- Carries the idler of a toothed-belt drive and shifts along the belt to set its tension; afterwards it is locked.
- Datum: idler axis, and the face of the 1.5 mm steel bracket on which the part slides.
- Bracket: slot 4.2 mm wide and 12 mm long, its middle 2.5 mm from the axis toward the pulley; M3 thread 13 mm from the axis on the same side.
- Idler: bore 3 mm, 8.5 mm wide, flanges 18 mm, middle 15.5 mm above the bracket. Only its inner rings may be touched.
- Spring: 6 mm across, axis 5 mm above the bracket, far end 38 mm from the axis. It gives 30 N at 16 mm length.
- Room: 15.5 mm beyond the axis away from the pulley, 26 mm across. From 17 mm off the axis toward the pulley, the carriage's belt clamp passes 11 mm above the bracket.
- Shift: 2 mm outward to tighten.
- A stalled drive pulls the idler with 112 N.
- 300 a year.

Three things have to line up here: the belt's plane, the spring and the guide slot. One milled aluminium block, 36 × 16 × 10 mm, sets all of them.

- **Guide:** a key 4 mm wide and 8 mm long runs in the 12 mm slot. It is 1.2 mm high, so it does not stand through the bracket's sheet.
- **Idler:** a boss of 4.4 mm, 1.25 mm high, bears on the inner rings only and brings the idler's middle to 15.5 mm. Its screw enters an M3 thread 7 mm deep.
- **Spring:** a 6.5 mm bore, 6 mm deep in the end face, puts the spring's seat 22 mm from the axis, which leaves the 16 mm wanted.
- **Lock:** the M3 screw passes a slot 7.4 mm long. With 1,500 N of clamping and friction of 0.15 it holds 225 N, twice the stalled pull.

Top, underside and end are the three set-ups; tumbling takes off the burrs.

The part in CadQuery (millimetres):

```python
"""Tension slide."""

from math import radians, tan
import cadquery as cq

SHEET = 1.5
CLEAR = {2.5: 2.9, 3: 3.4, 4: 4.5, 5: 5.5}
PITCH = {2.5: 0.45, 3: 0.5, 4: 0.7, 5: 0.8, 6: 1.0}
HUB_L = 7.5
RIM_L = 7
X_GAUGE = 4.5  # X_GAUGE is the gap between the motor's bracket and the pulley's hub, and so sets the belt's plane
X_HUB = SHEET + X_GAUGE
BELT_OFF = X_HUB + HUB_L + RIM_L / 2
IDLER_W = 8.5
IDLER_BORE = 3
IDLER_BOSS = 4.4
IDLER_OFF = 5.5
SLIDE_L, SLIDE_H, SLIDE_NOSE, LOCK_X, TAKE_UP = 36, 16, 8, 13, 2
SLIDE_T, SLIDE_BOSS = BELT_OFF - SHEET - IDLER_OFF, IDLER_OFF - IDLER_W / 2
KEY_X, KEY_L, KEY_W = 2.5, 8, 4
SPRING_D = 6
SPRING_SEAT = 6
SPRING_BORE = SPRING_D + 0.5


def tapped(spot, d, depth):
    """Blind threads, drilled three pitches deeper."""
    r = (d - PITCH[d]) / 2
    drilled = depth + 3 * PITCH[d]
    return (
        cq.Workplane("XZ", origin=spot)
        .polyline([
            (0, 0),
            (d / 2, 0),
            (d / 2, -depth),
            (r, -depth),
            (r, -drilled),
            (0, -drilled - r / tan(radians(59))),
        ])
        .close()
        .revolve(360, (0, 0), (0, 1))
    )


slide = (
    cq.Workplane("XY")
    .moveTo(SLIDE_L / 2 - SLIDE_NOSE, 0)
    .rect(SLIDE_L, SLIDE_H)
    .extrude(SLIDE_T)
    .edges("|Z")
    .fillet(2)
)
lock_slot = (
    cq.Workplane("XY")
    .moveTo(LOCK_X, 0)
    .slot2D(CLEAR[3] + 2 * TAKE_UP, CLEAR[3])
    .extrude(SLIDE_T)
)
# key that runs in the bracket's slot
key = cq.Workplane("XY").moveTo(KEY_X, 0).slot2D(KEY_L, KEY_W).extrude(-1.2)
boss = cq.Workplane("XY", origin=(0, 0, SLIDE_T)).circle(IDLER_BOSS / 2).extrude(SLIDE_BOSS)
spring_seat = (
    cq.Workplane("YZ", origin=(SLIDE_L - SLIDE_NOSE, 0, SLIDE_T / 2))
    .circle(SPRING_BORE / 2)
    .extrude(-SPRING_SEAT)
)

result = (
    slide.cut(lock_slot)
    .union(key)
    .union(boss)
    .cut(tapped((0, 0, SLIDE_T + SLIDE_BOSS), IDLER_BORE, 7))
    .cut(spring_seat)
)
```
